The seal at the end of a metal plunger rod has to slide in a glass barrel with a 23 mm bore, true to 0.01 mm, and hold water-based buffers at up to 7.2 bar, which is 300 N on its face. Measured down from the rod's top face, the head is 19.56 mm across for 7.95 mm, with a 2.65 mm wide groove centred at 2.3 that holds a 16 by 2 mm O-ring on a 16.4 mm root; below the head an 18.9 mm neck runs to 10 mm, and then the rod tapers away. A 2.5 mm hole, 4 mm wide at the top face, runs down the middle of the head and out at the side of the rod below it. The seal must go on without tools or glue and follow wear; 150 a year.

PTFE slides on glass with little friction and stands the buffers, but it creeps, so something has to keep it pressed out. I turn a thin cup, 11.5 mm high, and let the O-ring in the rod's head do that.

Two ribs, each 1.6 mm wide and 23.08 mm across, touch the glass; the rest is 21.6 mm and stays clear. The lower rib lies over the O-ring. With a 19.6 mm bore the ring has 1.6 mm of room for its 2 mm cord, a squeeze of 20 %, and it pushes the rib out through a wall 1.74 mm thick there.

The mouth narrows to 19 mm for 2 mm and snaps under the head, stretching by about 3 %. That leaves 0.05 mm of axial play. The air that the O-ring shuts into the cup leaves by the hole in the rod, so the crown can seat. Under pressure the 1.5 mm crown rests on metal, so the 300 N doesn't hang on the lip.

The part in build123d (millimetres):

```python
"""Plunger tip. z = 0 is its mouth, and z rises to the crown; the rod's top face comes to z = 10."""

from math import hypot
from build123d import *

LEAD_IN, EDGE = 0.4, 0.3
GLASS_BORE = 23
SEAL_D = GLASS_BORE + 0.08  # the ribs, in a bore held to 0.01; an O-ring inside the tip keeps the lower one pressed out as the PTFE cools and wears
TIP_H, TIP_BODY, RIB_W, RIB_PITCH = 11.5, 21.6, 1.6, 2.9
TIP_BORE = 19.6
TIP_BORE_L = 10
TIP_LIP = 19
TIP_LIP_L = 2
RIBS = [(TIP_H - k * RIB_PITCH - RIB_W, TIP_H - k * RIB_PITCH) for k in (1, 0)]
TIP = [(TIP_BODY, 0, EDGE), *[p for low, high in RIBS for p in ((TIP_BODY, low), (SEAL_D, low), (SEAL_D, high, LEAD_IN), (TIP_BODY, high))][:-1]]
TIP_INSIDE = [(TIP_LIP, 0, LEAD_IN), (TIP_LIP, TIP_LIP_L), (TIP_BORE, TIP_LIP_L), (TIP_BORE, TIP_BORE_L)]


def broken(profile, end_d):
    """A turned profile with its chamfers drawn out; its end faces run toward the diameter end_d."""
    points = [(end_d, profile[0][1]), *profile, (end_d, profile[-1][1])]
    result = []
    for before, (d, z, *size), after in zip(points, points[1:], points[2:]):
        for other in (before, after) if size else ():
            length = hypot((other[0] - d) / 2, other[1] - z)
            result.append((d + (other[0] - d) * size[0] / length, z + (other[1] - z) * size[0] / length))
        result += [] if size else [(d, z)]
    return result


def half_section(profile, inside=False):
    """What lies between a turned profile and the z axis."""
    points = [(d / 2, z) for d, z in broken(profile, 1000 if inside else 0)]
    with BuildSketch(Plane.XZ) as sketch:
        Polygon((0, points[0][1]), *points, (0, points[-1][1]), align=None)
    return sketch.sketch


with BuildPart() as part:
    revolve(half_section(TIP))
    revolve(half_section(TIP_INSIDE, inside=True), mode=Mode.SUBTRACT)

result = part.part
```
